Under a toy dog's swinging rump, one piece closes the belly and both hollow hind legs, and anchors the spring that a crank drives. Datum: floor under the waist pin; x tailward, z up; mm.
- Rump shells: floors at z 13.5, starting 6.2 from the middle; a rib over each at x 4.7 to 6.6, underside z 14.7, from 8 out.
- Legs: open inside between x 15.8 and 26.9, down to z 0.7. Their inner faces belong 6.3 from the middle at z 12.3; the soles' heads behind them must stay in.
- Spring: 0.5 wire, coil bore 2.5 at x 22.3, lying between z 13.75 and 15.14. Its legs run 2.2 apart from x 5.5 to 13.9 and close with 10 N mm.
- Crank pin: 2 thick, circling x 8 at radius 1.5, tip at z 13.05.
- Gear case: underside z 15.4. No spring leg may slip through beneath it.
- 300,000 a year.

This is a 1.2 mm ABS plate with two leg faces hanging from it, moulded with the core coming up between the legs. The faces are splayed 2 degrees, so they draw without slides, and their edges are rounded to 0.9 mm.

Four wings, 1.1 mm thick, lie on the shells' floors; the front pair goes under the ribs. No screw is needed.

The spring's coil sits on a 2.2 mm arbor and its legs grip a 2.2 mm post at x 12.4. The crank pin reaches x 10.5 at most, so post and pin stay clear of each other. The post ends at z 15.19 and leaves 0.21 mm under the gear case, too little for 0.5 mm wire to cross.

The pin's tip hangs below the plate's top. I sink a trough to z 12.8 for it, and to keep 1 mm of floor there the belly swells by 0.5 mm.

The part in CadQuery (millimetres):

```python
"""Rump panel."""

import math
import cadquery as cq

WALL = 1.2  # shells
PLAY = 0.1  # a side, between moulded pieces
LEAD_IN = 0.3  # on pegs, tabs and the mouths of holes
STEP_X = 4.4
SPLAY, STRIP_T, STRIP_R, ARCH_R = 2, 1.45, 0.9, 1.5  # the inner faces are flat and splayed, so that they draw without slides
RUMP_BELLY, RUMP_ARCH, RUMP_PLATE = 12.3, 6.3, (STEP_X, 22.5, 6.1)
RUMP_FLOOR = RUMP_BELLY + WALL
RUMP_WINGS = [(4.9, 6.9, 9.1), (11.5, 15, 7.4)]
WING_ROOT = 5.3
WING_T = 1.1
REAR_WINDOW = [(21.5, RUMP_FLOOR), (20.8, 8.4), (20.2, 6.2), (16.8, 6), (15.8, 3.7), (17.6, 0.7), (24.8, 0.7), (26.2, 3.5), (26.9, 8.6), (24.2, RUMP_FLOOR)]
WIRE_D = 0.5
COIL_R = 1.5
COIL_PITCH = 0.55
COIL_X = 22.3
LEG_GAP = 2.2
LEG_ANGLE = 20
STAY_X, ARBOR_D, ARBOR_TOP, SPRING_LAND, SPRING_ROOM = 12.4, 2.2, 16.6, 0.25, 4.3
SPRING_Z, COIL_ANGLE = RUMP_FLOOR + SPRING_LAND + WIRE_D / 2, 540 + 2 * LEG_ANGLE
SPRING_TOP = SPRING_Z + COIL_PITCH * COIL_ANGLE / 360 + WIRE_D / 2
STAY_TOP = SPRING_TOP + 0.05
STAY_LEAD = 0.1
CRANK_PIN_Z = 13.05
TROUGH_Z = CRANK_PIN_Z - 0.25
TROUGH_WALL = 1


def span(z, x0, x1, y0, y1):
    """A rectangle from side to side, at height z."""
    return cq.Workplane("XY", origin=((x0 + x1) / 2, (y0 + y1) / 2, z)).rect(abs(x1 - x0), abs(y1 - y0))


def peg(x, d, root, tip, lead=LEAD_IN):
    """A round peg with a lead-in at the tip."""
    return cq.Workplane("XY", origin=(x, 0, root)).circle(d / 2).extrude(tip - root).faces(">Z").chamfer(lead)


def leg_window(corners):
    """The outline of a leg's inner face, right across the body."""
    return (
        cq.Workplane("XZ", origin=(0, 12, 0))
        .polyline(corners)
        .close()
        .extrude(24)
        .edges("|Y")
        .filter(lambda e: e.Center().z < 11)
        .fillet(1.6)
    )


def arch_section(half, belly, grow=0):
    """The gap between the legs, seen from the front."""
    spread = (belly + 1) * math.tan(math.radians(SPLAY))
    return [(-half - grow - spread, -1), (half + grow + spread, -1), (half + grow, belly), (-half - grow, belly)]


def belly(window, half, underside, plate):
    """A panel without its fittings: the plate under the belly, and the inner faces of two legs with their edges rounded."""
    gap = (
        cq.Workplane("YZ")
        .polyline(arch_section(half, underside))
        .close()
        .extrude(40)
        .edges("|X and >Z")
        .fillet(ARCH_R)
    )
    legs = (
        cq.Workplane("YZ")
        .polyline(arch_section(half, underside + WALL, STRIP_T))
        .close()
        .extrude(40)
        .cut(gap)
        .intersect(leg_window(window))
    )
    inner = cq.selectors.BoxSelector((0, -half - 0.6, -1), (40, half + 0.6, underside + 0.1), boundingbox=True)
    legs = (
        legs.edges(inner)
        .filter(lambda e: not (abs(e.tangentAt(0).x) > 0.999 and e.Center().z > 10))
        .fillet(STRIP_R)
    )
    return legs.union(span(underside, plate[0], plate[1], -plate[2], plate[2]).extrude(WALL))


panel = belly(REAR_WINDOW, RUMP_ARCH, RUMP_BELLY, RUMP_PLATE)
for front, back, tip in RUMP_WINGS:
    for way in (-1, 1):
        panel = panel.union(span(RUMP_FLOOR, front, back, way * WING_ROOT, way * tip).extrude(WING_T))
panel = (
    panel.edges("|X")
    .filter(lambda e: abs(e.Center().y) > RUMP_PLATE[2] + PLAY and e.Center().x < RUMP_WINGS[1][1])
    .chamfer(LEAD_IN)
)

step = STAY_X - LEG_GAP / 2 - 2 * PLAY
# the spring lies on a land
panel = panel.union(span(RUMP_FLOOR, step, COIL_X + COIL_R, -SPRING_ROOM, SPRING_ROOM).extrude(SPRING_LAND))

# the crank pin reaches past it into a trough, which swells the belly
trough_end = step + TROUGH_WALL
swell = (
    cq.Workplane("YX", origin=((RUMP_PLATE[0] + trough_end) / 2, 0, RUMP_BELLY))
    .rect(2 * (SPRING_ROOM + TROUGH_WALL), trough_end - RUMP_PLATE[0])
    .extrude(RUMP_BELLY - (TROUGH_Z - TROUGH_WALL), taper=30)
)
trough = span(TROUGH_Z, RUMP_PLATE[0] - 1, step, -SPRING_ROOM, SPRING_ROOM).extrude(RUMP_FLOOR - TROUGH_Z)
panel = panel.union(swell).cut(trough)

panel = panel.union(peg(STAY_X, LEG_GAP, RUMP_FLOOR, STAY_TOP, lead=STAY_LEAD))
panel = panel.union(peg(COIL_X, ARBOR_D, RUMP_FLOOR, ARBOR_TOP))

result = panel
```
